A floor-standing home battery rests on a plinth with four screw feet. One beam at the plinth's right side carries two of them.

- Datum: midway between the two foot axes, level with the plinth's lower edge; x right, y back, z up.
- Feet: M14 screws at y = ±80 mm. Each runs in a DIN 929 weld nut on top of the beam, 22 mm across flats and 11 mm high, with a 16.8 mm collar that sits in the beam's hole. A lock nut, 21 mm across flats, tightens against the beam's underside at z = 0.
- The beam joins the inner faces of the front wall (y = -118.5) and the back wall (y = 118.5).
- A 45° bevel takes off the front right corner. Its inner face runs from (-1.6, -118.5) to (33.5, -83.4).
- Room: side wall at x = 33.5; a connector cup hangs down to z = 30.
- Load: each foot pushes up with 0.85 kN.
- Garage or sheltered outside wall.
- 10,000 a year.

Each foot pushes up 38.5 mm from the nearer end of the beam. A flat 3 mm strip, 50 mm wide with a 17 mm hole, would see 850 × 38.5 / (33 × 3² / 6) = 660 N/mm², far above what mild steel stands. So the beam is a channel with 22 mm legs.

The legs point up. That leaves a flat underside for the lock nuts, level with the plinth's edge, and 8 mm of air under the connector cup. Between the legs are 44 mm, enough for nuts that measure about 25 mm across corners. The 17 mm holes take the nuts' collars; the thread is in the nuts. Holes of 15 mm would clear the M14 screws, but they are 1.8 mm too small for the collars, so the nuts couldn't seat for welding. The 17 mm holes still leave the lock nuts a ring over 1 mm wide to press on.

At the front right the web is cut at 45° to lie along the bevel. The outer leg and its bend end square, 27 mm short of the front wall, so the slanted cut doesn't run through the bend.

S235 welds well to the plinth's walls. A progressive die blanks, pierces and folds the channel, and it is powder-coated after welding.

The model, in OpenSCAD:

```openscad
// Right foot channel. Runs from the back to the bevel; its outer leg stops short of the bevel

$fn = 96;

WIDTH = 610;
DEPTH = 240;
BEVEL = 36;
WALL = 1.5;
BACK_Y = DEPTH / 2 - WALL;
FOOT_X = 270;
FOOT_Y = 80;
NUT_HOLE_D = 17;  // takes the weld nut's 16.8 collar
CHANNEL_W = 50;
CHANNEL_H = 22;
CHANNEL_T = 3;

eps = 0.01;

x = CHANNEL_W / 2;
flat = CHANNEL_W / 2 - 2 * CHANNEL_T;
// Where the bevel meets the front, seen from the foot
corner = WIDTH / 2 - WALL - (BEVEL - WALL * (2 - sqrt(2))) - FOOT_X;

// A w x h rectangle standing on the x axis, its lower corners rounded.
module trough(w, h, r) {
    hull() {
        for (side = [-1, 1])
            translate([side * (w / 2 - r), r])
                circle(r);
        translate([-w / 2, h - 1])
            square([w, 1]);
    }
}

// The section of the bent sheet, with inside radii of its thickness.
module section() {
    difference() {
        trough(CHANNEL_W, CHANNEL_H, 2 * CHANNEL_T);
        translate([0, CHANNEL_T])
            trough(CHANNEL_W - 2 * CHANNEL_T, CHANNEL_H - CHANNEL_T + eps, CHANNEL_T);
    }
}

// The front corner that is cut away along the bevel and across the outer leg.
module bevel_cut() {
    polygon([
        [corner - 1, -BACK_Y],
        [corner - 1, -BACK_Y - eps],
        [x + eps, -BACK_Y - eps],
        [x + eps, x - corner - BACK_Y],
        [flat, x - corner - BACK_Y],
        [flat, flat - corner - BACK_Y],
        [corner + 1, 1 - BACK_Y]
    ]);
}

difference() {
    rotate([90, 0, 0])
        linear_extrude(height = 2 * BACK_Y, center = true)
            section();

    translate([0, 0, -1])
        linear_extrude(height = CHANNEL_H + 2)
            bevel_cut();

    for (y = [-FOOT_Y, FOOT_Y])
        translate([0, y, -1])
            cylinder(d = NUT_HOLE_D, h = CHANNEL_T + 2);
}
```
